- Purpose: anchors the two cylinders that lift a skidder's rear shield.
- Datum: the machine's centre line, at the height of the cylinder pins, on the rear faces of two posts.
- Posts: 50 mm square, with their inner faces 250 to each side. The part fits between them.
- Lugs: four plates, 15 thick and 74 high at their root, are welded to its rear face at 187.5 and 242.5 to each side. They hold the pins 36 behind it.
- Load at each pair of lugs, with the cylinders lifting at full pressure: 39 kN toward the shield. It acts as 30 kN rearward and 24 down with the shield up, and as 24 rearward and 31 down with it lowered.
- A fuel tank's deck lies 70 above the datum.
- A winch's rope, 11 thick, runs rearward under the part, between the two pairs of lugs. With the shield up, the rope's top lies 52 below the datum.
- Ten a year; hoses, bark and mud around it.

The pins sit behind the beam, so the load twists it as well as bending it. That rules out a channel or a flat bar and calls for a closed tube.

I take 50 x 90 x 8 in S355 with the 90 side upright. Between its rounded corners the face is flat for 74 mm, just the height of the lug roots, so the welds run down the plates' sides and not round their ends. The outer plates stand flush with the tube's ends, so their outer welds lie over its joints with the posts; those joints are welded first and ground flush. The tube is as deep as the posts, ends 25 below the tank's deck, and clears the winch's rope by 7.

With the shield lowered, 31 kN acts 61 mm behind the tube's middle: 1.9 kNm of twist at each end. Through an 8 mm wall round 3,444 mm² that is 34 MPa of shear. Bending is small, because the lugs stand close to the posts: 30 kN rearward and 24 kN down, both at 35 mm, give about 58 MPa together.

The tube is sawn square to 500 and welded between the posts, which close its ends.

CAD program (OpenSCAD, mm):

```openscad
// Lift beam. The origin is the tube's middle, 25 in front of the brief's datum; x runs to the left, y rearward, z up.

$fn = 96;

beam = [50, 90, 8];
rail_in = 250;
eps = 0.1;

module rect(w, h, r = 0) {
    offset(r) offset(delta = -r) square([w, h], center = true);
}

// A tube along x, centred on the origin; its outer corners are rounded by the wall.
module tube(length, section) {
    w = section[0];
    h = section[1];
    wall = section[2];
    rotate([90, 0, 90])
        difference() {
            linear_extrude(length, center = true)
                rect(w, h, wall);
            linear_extrude(length + 2 * eps, center = true)
                square([w - 2 * wall, h - 2 * wall], center = true);
        }
}

tube(2 * rail_in, beam);
```
